Each wheel's drive chain stretches as it wears, and something in the chain case has to take up the slack.

The datum is the axle's centre on the case floor, with x toward the motor and y toward the chain's lower strand. The chain is an 08B. It is 13 mm wide over its plates, and its middle runs 26.4 mm above the floor. When new, the outer edge of its plates passes x = 167 at y = 40.3. The floor has five M6 threads, at (167, 62.3), (167, 49), (156, 43), (167, 38) and (156, 33). The lid is 41 mm above the floor.

At peak torque this strand can carry 3.1 kN. At the last thread's position its bend turns that into about 1.2 kN of side load. The case is closed and greasy. A mechanic should be able to adjust it with one key. 120 a year.

A plain round puck does this without a bearing or a spring. The chain's plates slide along its rim, so it is acetal, which runs quietly on steel. It is turned and parted off the bar.

From the first thread to the new chain's edge is 22 mm, so a 44 mm diameter just touches it. As the chain wears, the puck moves to the next thread. When its rim is grooved, it is turned round to a fresh place.

The height is 35 mm. The plates reach 32.9 mm above the floor, so they stay on the rim, and 6 mm is left under the lid for washer and screw head. The 6.6 mm hole clears an M6 screw. A side load of 1.2 kN at 26.4 mm wants to tip the puck over its 22 mm radius, which takes 1.4 kN of clamping. One M6 screw gives that easily. The top edge has a 1 mm chamfer.

The model, in CadQuery:

```python
"""Chain tensioner, drawn about its own axis and not the axle's; its foot, on the case floor, is z = 0."""

import cadquery as cq

TENSIONER_D = 44
TENSIONER_H = 35
CLEAR = {3: 3.4, 3.5: 4, 4: 4.5, 5: 5.5, 6: 6.6, 8: 9, 10: 11, 12: 13.5}

# moves on to the next hole as the chain wears
puck = (
    cq.Workplane("XY")
    .circle(TENSIONER_D / 2)
    .extrude(TENSIONER_H)
    .faces(">Z")
    .chamfer(1)
    .faces(">Z")
    .workplane()
    .hole(CLEAR[6])
)

result = puck
```
